Design the cover for a satellite antenna on a drone's back. The ceramic patch measures 15 × 15 × 4 mm. It sits on the cover's axis with its underside 1 mm above the hull, and must see the whole sky. Its thin cable drops through a 6 mm hole in the hull on the same axis. The hull's back is nearly flat here. Hatch seams lie 44 mm ahead of the axis and 48 mm behind it. The cover meets an airstream of 22 m/s, sun, rain and the odd knock in a car. Each aircraft takes one at this place, so 100 are needed a year.

The antenna has to be covered by something that radio waves pass, which rules out metal and carbon. PA12 does this, and powder printing shapes the underside to the hull without a tool.

The dome is 30 mm across and 7 mm high, with a 5 mm radius round the top to ease the air over it. A square pocket of 15.4 mm leaves 0.2 mm round the patch and keeps it from turning. The pocket ends 5 mm above the hull, where the patch's top face lies, so the antenna is bonded against a roof 2 mm thick. Nylon that touches the patch's face lowers the frequency to which it is tuned by several megahertz, about the bandwidth of so small a patch. A patch tuned for open air would lose signal here, so the patches are ordered tuned for 2 mm of PA12 on the face, and one is checked in its cover before the rest are bought.

The pocket's corners come 10.9 mm from the axis, which leaves about 4 mm of wall at the foot. That ring is the bonding face, and it seals the cable hole against rain. The underside follows the hull at 0.15 mm, the thickness of the glue.

The model, in FreeCAD:

```python
"""Front dome."""

import math
import FreeCAD as App
import Part
from FreeCAD import Vector

SIDES = (1, -1)
PARTING = 252  # the widest line, where the two shells meet
HULL_DRAFT = 0.025
HULL = [  # y, half width, belly, back, fullness above and below
    (-364, 3, 250, 254, 2, 2), (-361, 13, 241, 263, 2, 2), (-352, 25, 230, 275, 2, 2.1), (-335, 38, 218, 287, 2.1, 2.2),
    (-300, 54, 206, 304, 2.2, 2.4), (-250, 70, 197, 323, 2.3, 2.7), (-150, 91, 187, 349, 2.5, 3.1), (-50, 103, 181, 368, 2.7, 3.4),
    (50, 108, 178, 378, 3, 3.6), (180, 108, 178, 380, 3.2, 3.6), (300, 103, 178, 376, 3.2, 3.6), (400, 94, 178, 370, 3, 3.4),
    (520, 76, 192, 360, 2.7, 2.8), (660, 56, 211, 347, 2.4, 2.4), (840, 40, 226, 331, 2.2, 2.2), (1000, 30, 233, 317, 2.2, 2.2),
    (1240, 17, 239, 301, 2.2, 2.2)]
DOMES = (52, 663)
DOME_D = 30
DOME_H = 7


def box(x0, x1, y0, y1, z0, z1):
    return Part.makeBox(x1 - x0, y1 - y0, z1 - z0, Vector(x0, y0, z0))


def even(rows, count, weight=2):
    """Rows at even steps, on curves that pass through the given ones and never overshoot them."""
    steps = [math.hypot(b[0] - a[0], weight * max(abs(v - u) for u, v in zip(a[1:], b[1:]))) for a, b in zip(rows, rows[1:])]
    rates = [[(v - u) / h for u, v in zip(a, b)] for a, b, h in zip(rows, rows[1:], steps)]
    slopes = [rates[0], *([2 * p * q / (p + q) if p * q > 0 else 0 for p, q in zip(a, b)] for a, b in zip(rates, rates[1:])), rates[-1]]
    out = []
    for i in range(count):
        s, k = i * sum(steps) / (count - 1), 0
        while k < len(steps) - 1 and s > steps[k]:
            s, k = s - steps[k], k + 1
        t, h = s / steps[k], steps[k]
        out.append([(1 + 2 * t) * (1 - t) ** 2 * a + t * (1 - t) ** 2 * h * p + t * t * (3 - 2 * t) * b + t * t * (t - 1) * h * q
                    for a, b, p, q in zip(rows[k], rows[k + 1], slopes[k], slopes[k + 1])])
    return out


def half_outline(row, side, mid, draft):
    """Seventeen evenly spaced points over (side 1) or under (-1) the widest line of a section."""
    y, half, z0, z1, above, below = row
    high, power = (z1 - mid, above) if side > 0 else (z0 - mid, below)
    turns = [k * math.pi / 400 for k in range(401)]
    rise = [math.sin(t) ** (2 / power) if 0 < k < 400 else 0 for k, t in enumerate(turns)]
    fine = [((half - draft * abs(high) * r) * math.copysign(abs(math.cos(t)) ** (2 / power), math.cos(t)), mid + high * r) for t, r in zip(turns, rise)]
    run = [0]
    for a, b in zip(fine, fine[1:]):
        run.append(run[-1] + math.hypot(b[0] - a[0], b[1] - a[1]))
    points = []
    i = 0
    for k in range(17):
        s = run[-1] * k / 16
        while i < 399 and run[i + 1] <= s:
            i += 1
        x, z = (a + (b - a) * (s - run[i]) / (run[i + 1] - run[i]) for a, b in zip(fine[i], fine[i + 1]))
        points.append(Vector(x, y, z))
    return points


def sections(rows, count, side, inset=0, mid=0, draft=0):
    """The upper or lower curves of a body along Y, inset from its surface."""
    grid = [half_outline(row, side, mid, draft) for row in even(rows, count)]
    curves = []
    for k, ring in enumerate(grid):
        points = []
        for j, p in enumerate(ring):
            along = grid[min(k + 1, count - 1)][j] - grid[max(k - 1, 0)][j]
            across = ring[j + 1] - ring[j - 1] if 0 < j < 16 else Vector(0, 0, side if j == 0 else -side)
            q = p - along.cross(across).normalize() * (side * inset)
            points.append(q + along * ((points[0].y - q.y) / along.y) if points else q)
        start, end = [Vector(-draft, 0, up * side).normalize() for up in SIDES]
        curve = Part.BSplineCurve()
        curve.interpolate(Points=points, Parameters=[float(n) for n in range(17)], InitialTangent=start, FinalTangent=end)
        curves.append(curve.toShape())
    return curves


HULL_SECTIONS = 52


def hull(inset=0):
    upper, lower = [sections(HULL, HULL_SECTIONS, side, inset, PARTING, HULL_DRAFT) for side in SIDES]
    return Part.makeLoft([Part.Wire([a, b]) for a, b in zip(upper, lower)], True, False, False, 8)


def on_back(y):
    """The placement on the back of the hull at y, with Z along the normal there."""
    solid = hull()
    inside = Part.makeLine(Vector(0, y, PARTING), Vector(0, y, PARTING + 200)).common(solid)
    point = Vector(0, y, max(v.Z for v in inside.Vertexes))
    back = max(solid.Faces, key=lambda f: f.CenterOfMass.z)
    normal = back.normalAt(*back.Surface.parameter(point))
    return App.Placement(point, App.Rotation(Vector(1, 0, 0), math.degrees(math.atan(-normal.y / normal.z))))


y = DOMES[0]

place = on_back(y)
part = Part.makeCylinder(DOME_D / 2, DOME_H + 5, Vector(0, 0, -5))
part = part.makeFillet(5, [e for e in part.Edges if e.BoundBox.ZMin > DOME_H - 0.1])
part = part.cut(box(-7.7, 7.7, -7.7, 7.7, -6, DOME_H - 2))  # the patch is tuned for the 2 mm of nylon left on its face
part = part.cut(hull(-0.15).transformed(place.inverse().toMatrix()))

result = part
Part.show(result)
```
